Inside each powder hopper a screw and a stirring wheel turn while staff top it up. We need a guard that lets salt or chilli powder through and keeps fingers out.

Datum: the middle of the hopper at the guard's height. The hopper is 156.5 × 52.9 mm inside there. Moulded ribs on the long walls carry the guard from below. At x −3.75 one rib on each wall carries on upward, 4.8 wide and 2.4 proud of the wall, and must pass. A wire handle holds the guard down from above. The wheel's top is 58 mm below. The wheel hangs from the guard on two 2.5 mm wires, which lie across the hopper under it at x −6.75, from 3 to 23 mm each side of the middle.

A finger may push with 20 N. It is washed daily with salt on it. 3,000 a year.

A 12 mm test finger must not pass, while powder must. Eleven slots of 8 × 42 mm do both and leave 45% of the area open. Slots of 9.5 mm would stop the test finger too, but they don't keep every finger from the wheel: a thin one goes through up to the knuckle. ISO 13857 asks for 80 mm behind slots of 8 to 10 mm, and the wheel is 58 mm below, 22 mm too near. Behind slots of up to 8 mm, 20 mm is enough. As 8 mm is the limit, their width is cut to +0/−0.2 mm. The guard is a flat 304 plate, 155 × 52 × 2 mm, cut by laser and tumbled so that its edges do not cut hands.

The slots stand 13.5 mm apart, which leaves 5.5 mm bars. One bar falls at x −6.75, so the wheel's wires lie under solid metal and can be welded there. A push of 20 N in the middle of a bar gives at most 20 × 42 / 4 = 210 N mm, or 57 MPa.

Two notches, 6 mm wide and 2.6 mm deep, pass the tall ribs. The play of about 0.5 mm at each long side lets the guard drop in by hand and keeps it from turning.

The model, in CadQuery:

```python
"""Hopper guard. Keeps fingers from the screw. It lies on the hopper's ribs under the bail, and lifts out with the agitator; its notches pass the bail's ears."""

import cadquery as cq

HEAVY = 2
HOPPER_IN = 24
HOPPER_OUT = 185
GUARD_L = 155
GUARD_W = 52
GUARD_SLOTS = 11
GUARD_PITCH = 13.5
GUARD_SLOT = (8, 42)  # width +0/-0.2: a wider slot lets a finger reach the wheel
HOPPER_X = (HOPPER_IN + HOPPER_OUT) / 2
WHEEL_X = HOPPER_X - GUARD_PITCH / 2
GUARD_NOTCH = (6, 2.6)
BAIL_X = WHEEL_X + 3

slots = (
    cq.Workplane("XY")
    .rarray(GUARD_PITCH, 1, GUARD_SLOTS, 1)
    .rect(*GUARD_SLOT)
    .extrude(HEAVY, both=True)
    .edges("|Z")
    .fillet(3)
)

notches = (
    cq.Workplane("XY")
    .pushPoints([(BAIL_X - HOPPER_X, s * GUARD_W / 2) for s in (1, -1)])
    .rect(GUARD_NOTCH[0], 2 * GUARD_NOTCH[1])
    .extrude(HEAVY, both=True)
    .edges("|Z")
    .fillet(1)
)

guard = (
    cq.Workplane("XY")
    .box(GUARD_L, GUARD_W, HEAVY)
    .edges("|Z")
    .fillet(2)
    .cut(slots)
    .cut(notches)
)

result = guard
```
